Under the lid of a mower's battery pack we need a tray that gives the lifting hand a closed pocket and keeps the batteries down. Coordinates in mm: x rearward from the drive axle, y from the middle, z from the lawn.

- Two batteries, 181 wide, lie below with their tops at z 247.7. They span x 22 to 98 and 102 to 178. Foam pads 12 thick go between them and the tray, squeezed by a quarter to a third.
- The lid's grip edge is at x 133; fingers curl forward under it. Lid bars cross at x 116 and 124; at y ±70 their undersides lie at z 295.1 and 293.5.
- Lid bosses at (107, ±58) end at z 278.4 and take 3.5 mm screws from below.
- The fuse's leads, 4 mm thick, run between the batteries and the tray.
- A fuse holder for a 24 mm hole in a 2.4 mm panel must be reachable by hand.
- Rain gets in. 10,000 a year.

I set the floor's underside at z 256.4. That leaves 8.7 mm over the batteries, room for the leads, and squeezes the 12 mm pads by 28 %.

One ASA moulding with a 2.4 mm wall does both jobs. A cross wall at x 95 closes the front of the hand's pocket, about 37 mm ahead of the grip's edge. Beyond that wall the tray runs on as a low tongue to x 58, so a pad can also press on the front battery. The tongue's rim stops at z 268.

Behind the cross wall the rim slopes with the lid and stays 1 mm under its bars. Two hollow posts rise to the lid's bosses, and the screw heads sit up inside them, clear of the batteries.

The fuse hole lies at (139, 38), under the open grip. A 4 mm drain on the other side lets rain out.

CAD program (CadQuery, mm):

```python
"""Grip tray. The pocket under the grip. Ahead of its wall it runs on as a low tongue, which holds the front battery down."""

import math
import cadquery as cq

SIDES = (-1, 1)
DRAFT = 1
CLEAR = {2.9: 3.2, 3.5: 3.9, 4.2: 4.6, 4.8: 5.3}
TRAY_DRAIN = (139, -40)
TRAY, TRAY_Z, TRAY_SCREWS, FUSE_AT = [(58, 72, 14), (178, 72, 30)], 256.4, [(107, s * 58) for s in SIDES], (139, 38)


def posts(points, d, root, tip, draft=0.6):
    """Round posts or holes along z, d across at their tip and wider toward their root."""
    length = tip - root
    return (
        cq.Workplane("XY", origin=(0, 0, root))
        .pushPoints(points)
        .circle(d / 2 + length * math.tan(math.radians(draft)))
        .extrude(length, taper=draft)
    )


def bores(points, d, z0, z1):
    return posts(points, d, z0, z1, 0)


def bend_radius(wall, inset):
    """Where a moulded wall turns a corner, it is rounded with half the wall inside, and with one wall more outside."""
    return 1.5 * wall - inset


TRAY_RIM, TRAY_WALL_X, TRAY_WALL = [(0, 268), (89, 268), (92, 299), (200, 277)], 95, 2.4


def tray_body(inset=0):
    (x0, y, r0), (x1, _, r1) = TRAY
    outline = (
        cq.Sketch()
        .push([((x0 + x1) / 2, 0)])
        .rect(x1 - x0 - 2 * inset, 2 * (y - inset))
        .reset()
        .vertices("<X")
        .fillet(r0 - inset)
        .reset()
        .vertices(">X")
        .fillet(r1 - inset)
        .reset()
    )
    return (
        cq.Workplane(cq.Plane(origin=(0, 0, 305 + inset), xDir=(1, 0, 0), normal=(0, 0, -1)))
        .placeSketch(outline)
        .extrude(305 - TRAY_Z, taper=DRAFT)
        .faces("<Z")
        .edges()
        .fillet(bend_radius(TRAY_WALL, inset))
    )


def over_tray():
    return (
        cq.Workplane("XZ")
        .polyline(TRAY_RIM + [(TRAY_RIM[-1][0], 400), (0, 400)])
        .close()
        .extrude(150, both=True)
    )


rib = (
    cq.Workplane("XY", origin=(TRAY_WALL_X, 0, TRAY_Z + 1.5))
    .rect(2.6, 2 * (TRAY[0][1] - 1.8))
    .extrude(305 - TRAY_Z - 1.5, taper=0.6)
)

# the feet of the rib and of the screw posts
rib_foot = cq.selectors.BoxSelector((TRAY_WALL_X - 2, -80, TRAY_Z), (TRAY_WALL_X + 2, 80, 300))
post_feet = cq.selectors.BoxSelector((100, -65, TRAY_Z + 2), (114, 65, TRAY_Z + 3))

tray = (
    tray_body()
    .cut(tray_body(TRAY_WALL))
    .union(rib)
    .union(posts(TRAY_SCREWS, 12.4, TRAY_Z + 1, TRAY_Z + 22))
    .edges(rib_foot + post_feet)
    .fillet(TRAY_WALL / 2 - 0.1)
    .cut(over_tray())
    .cut(posts(TRAY_SCREWS, 8, TRAY_Z - 1, TRAY_Z + 19.6))
    .cut(bores(TRAY_SCREWS, CLEAR[3.5], TRAY_Z, TRAY_Z + 23))
    .cut(bores([FUSE_AT], 24, TRAY_Z - 1, TRAY_Z + 4))
    .cut(bores([TRAY_DRAIN], 4, TRAY_Z - 1, TRAY_Z + 4))
)

result = tray
```
